Two steel side plates, 4.76 mm thick and 88 mm apart inside, carry a breaker's mechanism, and the same pin spans them in two places, through 12.7 mm holes. In one it is the pivot of a cradle, which swings 41.5° on a lined bush of 15 mm bore and 8 mm length, midway between the plates, and loads it with 5 kN whenever the breaker is closed and up to 13.5 kN when it closes on a fault. In the other it holds two rubber buffers of 14.6 mm bore, each 36 mm long, on which the open contact arms rest; that makes 800 pins a year.

Bending at the middle decides this pin. With 13.5 kN on the cradle, each plate carries 6,750 N, and the moment is 6,750 × 44.4 mm = 300 N m. At 14.95 mm diameter, 328 mm³, that gives 913 MPa. A pin of the holes' size all along would see about 1,500 MPa. So the pin is thick between the plates and steps down to 12.65 mm journals only inside them.

Mild steel would yield even at the everyday 5 kN, which gives 338 MPa. The pin is turned from 42CrMo4 and hardened through to 45 HRC, for a yield of about 1,200 MPa, then ground, which gives the lined bush a smooth surface.

The shoulders stand 0.4 mm inside each plate. They trap the pin without clips and never clamp it, and the journals end flush with the plates' outer faces. A 0.5 mm radius at each journal's root eases the step.

The same 14.95 mm grips the buffers' 14.6 mm bores.

The model, in CadQuery:

```python
"""Cradle pin."""

import cadquery as cq

PLATE_3 = 4.76
RUN = 0.05
MECH_IN = 44
MECH_T = PLATE_3
MECH_OUT = MECH_IN + MECH_T
CRADLE_PIN_D = 15
JOURNAL_D = 12.7
JOURNAL_ROOT = 0.5
SHOULDER_X = MECH_IN - 0.4


def journalled(d):
    """A shaft along x, with a journal in each plate."""
    r, lead = (JOURNAL_D - RUN) / 2, 0.4
    return (
        cq.Workplane("XY")
        .lineTo(0, d / 2)
        .lineTo(SHOULDER_X, d / 2)
        .lineTo(SHOULDER_X, r + JOURNAL_ROOT)
        .tangentArcPoint((SHOULDER_X + JOURNAL_ROOT, r), relative=False)
        .lineTo(MECH_OUT - lead, r)
        .lineTo(MECH_OUT, r - lead)
        .lineTo(MECH_OUT, 0)
        .close()
        .revolve(360, (0, 0, 0), (1, 0, 0))
        .mirror("YZ", union=True)
    )


result = journalled(CRADLE_PIN_D - RUN)
```
